The upper eye of a bicycle's rear shock sits on a steel sleeve between two rocker plates. Please design the part that keeps the eye in the middle; one goes on each side, which makes 40,000 a year.

Take the middle of the sleeve as datum. The sleeve is 12 mm in diameter, and the rockers' inner faces are 26 mm to either side. The eye is 18 mm wide. A plastic bush is pressed into each of its ends, with a rim 2 mm thick and 21 mm in diameter standing outside the eye. The eye must turn freely on the sleeve, with about 0.25 mm of play on each side. The shock's force passes through sleeve and bushes, so only small sideways forces reach this part. It lives in spray and grit.

From the rocker to the bush's rim there are 26 - 9 - 2 = 15 mm. A plain ring 14.75 mm long fills that and leaves the 0.25 mm of play.

Its bore is 12.4 mm, so it slides over the 12 mm sleeve by hand even when both are plated. I make the outside 16 mm. That leaves a wall of 1.8 mm and a flat end that lies wholly on the 21 mm rim, so the plastic is pressed evenly.

Nothing here asks for a step, a flange or a tight fit, because the ring only holds a distance. It can therefore be parted straight from drawn S355 tube, which needs just one cut to length. Tumbling takes off the burrs that would scrape the bush, and zinc plating keeps rust from locking the ring to its sleeve.

CAD program (OpenSCAD, mm):

```openscad
// Upper shock spacer. z runs outward along the sleeve; z = 0 is the ring's inner end, 11.25 from the sleeve's middle.

$fn = 96;

ROCKER_GAP = 52;
EYE_BORE = 16;
EYE_L = 18;
SLEEVE_D = 12;
BUSH_RIM = 2;
END_PLAY = 0.25;
BUSHED = 2 * (BUSH_RIM + END_PLAY);

eps = 0.01;

module tube(d, inside, length) {
    difference() {
        cylinder(d = d, h = length);
        translate([0, 0, -eps])
            cylinder(d = inside, h = length + 2 * eps);
    }
}

// Diameter, bore and length of the rings that centre a shock eye on its sleeve.
module shock_spacer(span) {
    tube(EYE_BORE, SLEEVE_D + 0.4, (span - EYE_L - BUSHED) / 2);
}

shock_spacer(ROCKER_GAP);
```
